All electrical controls of a portable magnetic drill sit on this plate, which also closes the electrical room in the rear of its column against oil, chips and damp. From the centre of the room's opening, 48 mm wide and 104 high, there are M4 threads at (±31.5, ±44); the column's rear face is 80 mm wide and ends 58 mm above the centre, and a 3 mm foam gasket is squeezed to 2 mm on it. The plate carries two M16 cable glands with 21 mm caps in front and 22 mm nuts behind, two 16 mm push buttons with 18 mm collars, one with a 20 mm mushroom head, a rocker switch for a 28.5 x 22 mm cut-out with a 31 x 25 mm frame, an 8 mm lamp, an M4 earth stud, and a circuit board on M3 standoffs at (±19, ±44.5); 1,500 a year.

The plate is flat, with many holes and no bends, so it is laser-cut and needs no tool. Steel DC01, 1.5 mm thick, stays stiff between screws 88 mm apart and takes a pressed earth stud. Zinc plating protects it and keeps the contact with earth.

At 76 x 114 mm it covers the opening by 14 mm at the sides and 5 mm at top and bottom. The screws lie outside the opening.

The layout follows the hands and the cables. The glands are on the centre line, 39 mm below and 38 mm above the middle, so both cables stay clear of the controls. The rocker lies between them, 12 mm below the middle. Start and stop are side by side above it, 24 mm apart, which leaves 5 mm between the mushroom head and its neighbour. Lamp and earth stud use the strips beside the rocker. It is a full panel: only about 1 mm remains between the rocker's frame and the lower gland. Behind the plate that gland's nut, 25.4 mm across its corners, must be held with a flat toward the rocker while the gland is tightened: a corner there would foul the rocker's snaps, which spread to 29.4 mm, by 0.4 mm.

The part in CadQuery (millimetres):

```python
"""Switch plate, seen from outside with y up. The origin is on its inner face, 88 mm below the centre of the room's opening."""

import cadquery as cq

PANEL_SCREWS = [(y, z) for y in (-31.5, 31.5) for z in (44, 132)]
PANEL_T = 1.5
PANEL_W = 76
PANEL_H = 114
PANEL_Z = 88
GLANDS, BUTTONS, ROCKER, LAMP, EARTH_STUD = [(0, 49), (0, 126)], [(12, 102), (-12, 102)], (0, 76), (18.5, 80), (-18.5, 83)
STANDOFFS = [(y, z) for y in (-19, 19) for z in (43.5, 132.5)]

PANEL_HOLES = [(PANEL_SCREWS, 4.5), (GLANDS + BUTTONS, 16.2), (STANDOFFS, 3.4), ([LAMP], 8.2), ([EARTH_STUD], 4)]
ROCKER_CUTOUT = (22, 28.5)

piece = (
    cq.Workplane("XY")
    .center(0, PANEL_Z)
    .rect(PANEL_W, PANEL_H)
    .extrude(PANEL_T)
    .edges("|Z")
    .fillet(3)
)

for places, d in PANEL_HOLES:
    piece = piece.faces(">Z").workplane(origin=(0, 0, 0)).pushPoints(places).hole(d)

piece = (
    piece.faces(">Z")
    .workplane(origin=(0, 0, 0))
    .pushPoints([ROCKER])
    .rect(*ROCKER_CUTOUT)
    .cutThruAll()
)

result = piece
```
